Technicians open this instrument from above and behind, so one cover closes both roof and back. Positions are from the middle, the side plates' front edge and the bench.

- Side plates: 242 apart. Their upper edge falls from height 384 at 182.5 back to 330 at 419 back; stay below it. In front of the roof their edge leans from 151 back at height 254 up to that peak; stay behind it.
- Roof seat: parallel to the upper edge and 4.5 below it. M3 nuts at 63.5 each side, 201 back.
- Rear seat: a flat panel at 414.5 back, heights 36 to 318. M4 threads behind it at 115 each side, heights 60.5 and 190.
- Rear posts, 12 square, at 115 each side, front face at 399.5 back, reach almost to the roof.
- Sockets on the rear panel cover 98.5 each side, heights 53 to 129, and must stay accessible.
- A screwdriver must reach a motor shaft at 272 back, on the middle line, with the cover on.
- It should hang in place while one person drives the screws.
- There is mains voltage inside, and its inlet is among the sockets. The cover must be bonded through its screws to the housing, which is earthed.

300 a year; spills and wiping.

One sheet with one bend closes roof and back and leaves no seam at the rear edge, where liquid would enter. It carries no load, so 1.5 mm 5052-H32 is enough. It is laser-cut, bent and painted, with the seats under the screws' heads masked, so that bare metal bonds it to the earthed housing. The width of 241.2 leaves 0.4 at each side plate, and the roof lies 3 below their edge.

The sheet alone doesn't keep spills from the mains: the 0.4 gaps along the roof let them in, and what runs off the roof goes down the back into the window, where the inlet is. So once the cover is on, a 3 mm bead of solvent-resistant sealant closes the gap on each side, along the roof, round the bend and down the back to height 300, which is 18 below the rear panel's top edge. It is cut to open the cover and renewed after.

A 5 × 5 rubber strip above the window, glued on with the same sealant after painting, leads the liquid past it. Its lower edge falls from height 160 in the middle to 140 at 110 each side. The window's top is at 134 and its sides are at 104, so the strip stays at least 6 above it and ends 6 outside it. It stands 2 out beyond the side plates.

The sockets stay on the panel behind. The cover only has a window round them, 208 × 86, which leaves about 5 mm on every side. No wiring hangs on the cover.

Two 3 mm holes in the roof take pressed pins that hook down in front of the rear posts. They hold the cover while its four M4 screws at the back and two M3 screws on top are driven. The pins' heads are flush.

Over the motor shaft is a 10 mm hole, closed by a standard rubber plug, so the screwdriver gets in without opening the cover.

The model, in CadQuery:

```python
"""Cover. Two flush pins in its roof hook over the rear posts, and a strip leads spills past its window."""

from math import atan2, cos, degrees, radians, sin
import cadquery as cq

WIDTH, DEPTH, HEIGHT = 248, 419, 384
SIDE_T = 3
INSIDE = WIDTH / 2 - SIDE_T
SEAM = 0.4  # sealed along the roof and round the bend once the cover is on
PANEL_HALF = INSIDE - SEAM
SIDE_REAR = 330
CHIN = (151, 254)
PEAK = (182.5, HEIGHT)
LEAN = degrees(atan2(PEAK[0] - CHIN[0], PEAK[1] - CHIN[1]))
ROOF_FALL = degrees(atan2(HEIGHT - SIDE_REAR, DEPTH - PEAK[0]))
HEAD_SCREW_X = 63.5
POST = 12
COVER_T, COVER_DROP, COVER_LIP, COVER_Y, COVER_FOOT = 1.5, 3, 1.8, 416, 35
COVER_SCREW_X, COVER_SCREW_Z = INSIDE - POST / 2, (60.5, 190)
ROOF_SCREW_BACK = 18
REAR_WINDOW, REAR_WINDOW_Z = (208, 86), 91
DRIP, DRIP_LINE = 5, [(-110, 140), (0, 160), (110, 140)]  # the strip's height and depth, and its lower edge as (x, z)
REAR_T = 3
REAR_Y = COVER_Y - COVER_T
SCREW_Y = 272
RELEASE_PLUG = (0, 10, 13)
CLEAR = {3: 3.4, 4: 4.5, 5: 5.5}


def along(point, angle, length):
    return point[0] + length * cos(radians(angle)), point[1] + length * sin(radians(angle))


def meet(a, angle_a, b, angle_b):
    """Where two lines cross, each given by a point and a direction."""
    run = ((b[0] - a[0]) * sin(radians(angle_b)) - (b[1] - a[1]) * cos(radians(angle_b))) / sin(radians(angle_b - angle_a))
    return along(a, angle_a, run)


def pair(x, *rest):
    return [(-x, *rest), (x, *rest)]


def slope(point, angle):
    """The plane through a point (y, z) that rises rearward by the angle."""
    return cq.Plane(origin=(0, *point), xDir=(1, 0, 0), normal=(0, -sin(radians(angle)), cos(radians(angle))))


FACE_RISE = 90 - LEAN
ROOF_LIP = meet(along(PEAK, -90 - ROOF_FALL, COVER_DROP), -ROOF_FALL, along(CHIN, -LEAN, COVER_LIP), FACE_RISE)
ROOF_UNDER = along(ROOF_LIP, -90 - ROOF_FALL, COVER_T)
ROOF = slope(ROOF_LIP, -ROOF_FALL)

POST_Y = REAR_Y - REAR_T - POST / 2
RELEASE_AT = (0, (SCREW_Y - ROOF_LIP[0]) / cos(radians(ROOF_FALL)))  # over the needle motor's shaft
COVER_PINS = pair(COVER_SCREW_X, (POST_Y - POST / 2 - ROOF_UNDER[0]) / cos(radians(ROOF_FALL)) - 2)

corner = meet(ROOF_LIP, -ROOF_FALL, (COVER_Y, 0), 90)
inner_corner = meet(ROOF_UNDER, -ROOF_FALL, (REAR_Y, 0), 90)

# a bent sheet, inner radius one thickness
cover = (
    cq.Workplane("YZ")
    .polyline([(COVER_Y, COVER_FOOT), corner, ROOF_LIP, ROOF_UNDER, inner_corner, (REAR_Y, COVER_FOOT)])
    .close()
    .extrude(PANEL_HALF, both=True)
    .edges(cq.selectors.NearestToPointSelector((0, *inner_corner)))
    .fillet(COVER_T)
    .edges(cq.selectors.NearestToPointSelector((0, *corner)))
    .fillet(2 * COVER_T)
)

# of rubber, glued on after painting, and drawn as one with the sheet
drip = (
    cq.Workplane("XZ", origin=(0, COVER_Y, 0))
    .polyline(DRIP_LINE + [(x, z + DRIP) for x, z in DRIP_LINE[::-1]])
    .close()
    .extrude(-DRIP)
)
cover = cover.union(drip)

window = (
    cq.Workplane("XZ", origin=(0, COVER_Y, REAR_WINDOW_Z))
    .rect(*REAR_WINDOW)
    .extrude(COVER_T)
    .edges("|Y")
    .fillet(3)
)
cover = cover.cut(window)

screws = (
    cq.Workplane("XZ", origin=(0, COVER_Y, 0))
    .pushPoints([p for z in COVER_SCREW_Z for p in pair(COVER_SCREW_X, z)])
    .circle(CLEAR[4] / 2)
    .extrude(COVER_T)
)
cover = cover.cut(screws)

roof_holes = (
    cq.Workplane(ROOF)
    .pushPoints(pair(HEAD_SCREW_X, ROOF_SCREW_BACK))
    .circle(CLEAR[3] / 2)
    .pushPoints(COVER_PINS)
    .circle(1.5)
    .pushPoints([RELEASE_AT])
    .circle(RELEASE_PLUG[1] / 2)
    .extrude(-COVER_T)
)
cover = cover.cut(roof_holes)

result = cover
```
